This rotating ring joins a reducer's output gear to its crossed roller bearing; depths are measured from the face on which the gear sits. The gear brings a 67 mm spigot 3 mm long, a 67 × 1.3 O-ring, sixteen M4 bolts on a 77 mm circle and four M3 screws midway between bolts at 90°, while forty-two 5.5 × 5.3 mm rollers, axes at 45° by turns, run on an 85 mm circle 13.2 mm down in a one-piece outer ring with no opening, so they can enter only from the bore. An 84 mm lip seal runs between 2.3 and 7.3 mm down, a flexing membrane lies 19.5 mm down, and a gear with 63.7 mm tips must pass through the middle; the bearing takes 28.9 kN radially, and 5,000 rings are made a year.

The raceway must be hard and the threads tough, so the ring is 100Cr6: a tempered forging, turned, drilled, hardened at the raceway, ground and blackened. The M4 holes are drilled 8.5 mm deep and end 2.2 mm from the raceway, in the soft core.

Rollers come in through an 8 mm radial hole. Leaning at 45°, a roller measures about 7.3 mm over its chamfered corners. The hole is countersunk at the bore to lead them in. A 3 mm pin hole, parallel to the axis, crosses it for a plug. The hole stands 45° from the nearest M3 threads; in line with one, it would leave only 0.7 mm under the drill point.

The 64.2 mm bore passes the 63.7 mm gear. The ring is 18.9 mm high, which leaves the membrane 0.6 mm. The spigot seat is 4 mm deep, its first millimetre widened to 70.5 mm for the O-ring.

CAD program (FreeCAD, mm):

```python
"""Inner ring. z = 0 is the face toward the membrane; the gear sits on the top face, z = 18.9, from which depths are measured down."""

import math
import FreeCAD as App
import Part
from FreeCAD import Vector

EDGE = 0.3
LEAD_IN = 0.5
HOLE_EDGE = 0.2
ROOT_R = 0.5
NOSE_R = 0.4
DRILL_POINT = 140
M3 = 3
M3_CORE = 2.5
M4 = 4
M4_CORE = 3.3
M3_DEPTH, M3_DRILLED = 6, 8
M4_DEPTH, M4_DRILLED = 7, 8.5  # the holes end 2.2 from the raceway, in the tempered core
INNER_CIRCLE, INNER_HOLES = 77, 16
RETAINERS = 4
INNER_HOLE_START = 180 / INNER_HOLES
PILOT_H = 1.2
SPIGOT_D = 67
BEARING_H = 20.7
INNER_LIFT = PILOT_H + 0.6  # room for the diaphragm to work under the inner ring
INNER_H = BEARING_H - INNER_LIFT
RACE_D, RACE_Z = 85, 7.5  # pitch circle, and its height in the outer ring
LAND_GAP = 0.4
ROLLER_D = 5.5
VEE = ROLLER_D / math.sqrt(2)  # no play: the rollers are graded for a light preload
RELIEF_W, RELIEF_PAST = 1, 0.2  # grease and grinding groove at the root of each vee
INNER_LAND_D = RACE_D - LAND_GAP
INNER_RACE_Z = RACE_Z - INNER_LIFT
INNER_BORE = 64.2
SPIGOT_SEAT_H = 4
PLUG_D = 8
PLUG_ANGLE = 45
COUNTERSINK_TO = 32.8  # the loading hole's countersink leads the rollers in, and stops the plug's head
PIN_D = 3
PIN_R = 35.2
PIN_DRILLED = 13.5
SEAL_BORE = 84
TRACK_Z = 10.5  # where the seal's track begins on the inner ring
SPLINE_GROOVE_D = 70.5
SPLINE_GROOVE_H = 1
UNDERSIDE = App.Rotation(Vector(1, 0, 0), 180)


def polyline(*points):
    """Straight edges in the XZ plane through these (radius, height) points."""
    return Part.makePolygon([Vector(r, 0, z) for r, z in points]).Edges


def corner_arc(r, z, radius):
    """The fillet between a wall rising from (r, z) and a floor running inward from it."""
    x, y = r - radius, z + radius
    reach = radius / math.sqrt(2)
    return Part.Arc(Vector(r, 0, y), Vector(x + reach, 0, y - reach), Vector(x, 0, z)).toShape()


def turned(edges):
    """The solid of revolution about Z of a closed section."""
    return Part.Face(Part.Wire(edges)).revolve(Vector(0, 0, 0), Vector(0, 0, 1), 360)


def hole_tool(*steps):
    """What a hole takes away, down from z = 0: (diameter, depth) steps, a chamfered mouth, and a drill point."""
    first, (last, bottom) = steps[0][0], steps[-1]
    outline, level = [(0, 0), (first / 2 + HOLE_EDGE, 0)], HOLE_EDGE
    for diameter, depth in steps:
        outline += [(diameter / 2, -level), (diameter / 2, -depth)]
        level = depth
    outline.append((0, -bottom - last / 2 / math.tan(math.radians(DRILL_POINT / 2))))
    return turned(polyline(*outline, outline[0]))


def polar(tool, count, start):
    """Copies of a hole's tool around the hole circle, on the top face."""
    placed = tool.translated(Vector(INNER_CIRCLE / 2, 0, INNER_H))
    return [placed.rotated(Vector(0, 0, 0), Vector(0, 0, 1), start + i * 360 / count) for i in range(count)]


def vee(side, land_d, z):
    """A raceway's section from land to land, rising: side is 1 in the outer ring and -1 in the inner ring."""
    mouth = VEE - abs(land_d - RACE_D) / 2
    neck, floor = RACE_D / 2 + side * (VEE - RELIEF_W / 2), RACE_D / 2 + side * (VEE + RELIEF_PAST)
    lower = [(land_d / 2, -mouth), (neck, -RELIEF_W / 2), (floor, -RELIEF_W / 2)]
    return [(r, z + h) for r, h in lower] + [(r, z - h) for r, h in lower[::-1]]


bore, land, track = INNER_BORE / 2, INNER_LAND_D / 2, SEAL_BORE / 2
seat, groove = INNER_H - SPIGOT_SEAT_H, INNER_H - SPLINE_GROOVE_H
spigot, spline = SPIGOT_D / 2, SPLINE_GROOVE_D / 2

section = polyline(
    (bore, LEAD_IN), (bore + LEAD_IN, 0), (land - LEAD_IN, 0), (land, LEAD_IN),
    *vee(-1, INNER_LAND_D, INNER_RACE_Z), (land, TRACK_Z - (land - track)), (track, TRACK_Z),
    (track, INNER_H - LEAD_IN), (track - LEAD_IN, INNER_H), (spline, INNER_H), (spline, groove + NOSE_R))
section.append(corner_arc(spline, groove, NOSE_R))
section += polyline((spline - NOSE_R, groove), (spigot + EDGE, groove), (spigot, groove - EDGE), (spigot, seat + ROOT_R))
section.append(corner_arc(spigot, seat, ROOT_R))
section += polyline((spigot - ROOT_R, seat), (bore + EDGE, seat), (bore, seat - EDGE), (bore, LEAD_IN))
part = turned(section)

holes = polar(hole_tool((M4, M4_DEPTH), (M4_CORE, M4_DRILLED)), INNER_HOLES, INNER_HOLE_START)
holes += polar(hole_tool((M3, M3_DEPTH), (M3_CORE, M3_DRILLED)), RETAINERS, PLUG_ANGLE)
part = part.cut(holes)

# Loading hole for the rollers, countersunk in the bore, and the hole of the pin that holds its plug
flare = COUNTERSINK_TO - bore + 1
outline = [(bore - 1, 0), (RACE_D / 2, 0), (RACE_D / 2, PLUG_D / 2), (COUNTERSINK_TO, PLUG_D / 2), (bore - 1, PLUG_D / 2 + flare), (bore - 1, 0)]
profile = Part.Face(Part.makePolygon([Vector(x, y, INNER_RACE_Z) for x, y in outline]))
part = part.cut(profile.revolve(Vector(0, 0, INNER_RACE_Z), Vector(1, 0, 0), 360))
pin_hole = hole_tool((PIN_D, PIN_DRILLED))
part = part.cut(pin_hole.transformed(App.Placement(Vector(PIN_R, 0, 0), UNDERSIDE).toMatrix()))

result = part
Part.show(result)
```
